- Seals the plastic cap on a robot joint against dust and splashing water (IP54).
- The housing's rim is a round wall, 144 mm inside and 152 mm outside, cut off by a plane tilted 18° from square.
- The cap's edge lies parallel to that plane, 1.7 mm above it. Hard posts under six screws fix this gap.
- Seen along the axis, the cap's edge covers the rim from 147.6 mm across outward. Its lip, 152.5 mm across inside, reaches 1.4 mm down round the seal and ends 0.3 mm above the rim.
- The cap is opened for service, so the seal must come away clean.
- 8,000 a year.

A tilted cut through a round wall is an ellipse, so a round gasket would not follow the rim. I cut an elliptical ring from flat foam sheet with a steel-rule die, which is cheap and needs no mould.

Outside it is 152.4 mm across, just inside the cap's lip. Along the slope that becomes 152.4 / cos 18° = 160.2 mm. The inside is 145 × 152.5 mm, so the ring stays on the rim and reaches inward past the cap's edge.

The sheet is 2.5 mm thick. The posts stop the cap at 1.7 mm, so the foam is squeezed by 0.8 mm, or 32%, however hard the screws are tightened. That leaves room for uneven castings and a slightly warped cap. It lies loose, without glue, and comes off with the cap.

CAD program (CadQuery, mm):

```python
"""Large cap gasket."""

import math
import cadquery as cq

GASKET_T = 2.5

LARGE = dict(r=76, slant=18)


def gasket_axes(j):
    """Half axes of the gasket's outside and inside."""
    return [(r / math.cos(math.radians(j["slant"])), r) for r in (j["r"] + 0.2, j["r"] - 3.5)]


outer, inner = gasket_axes(LARGE)
gasket = cq.Workplane("XY").ellipse(*outer).ellipse(*inner).extrude(GASKET_T)

result = gasket
```
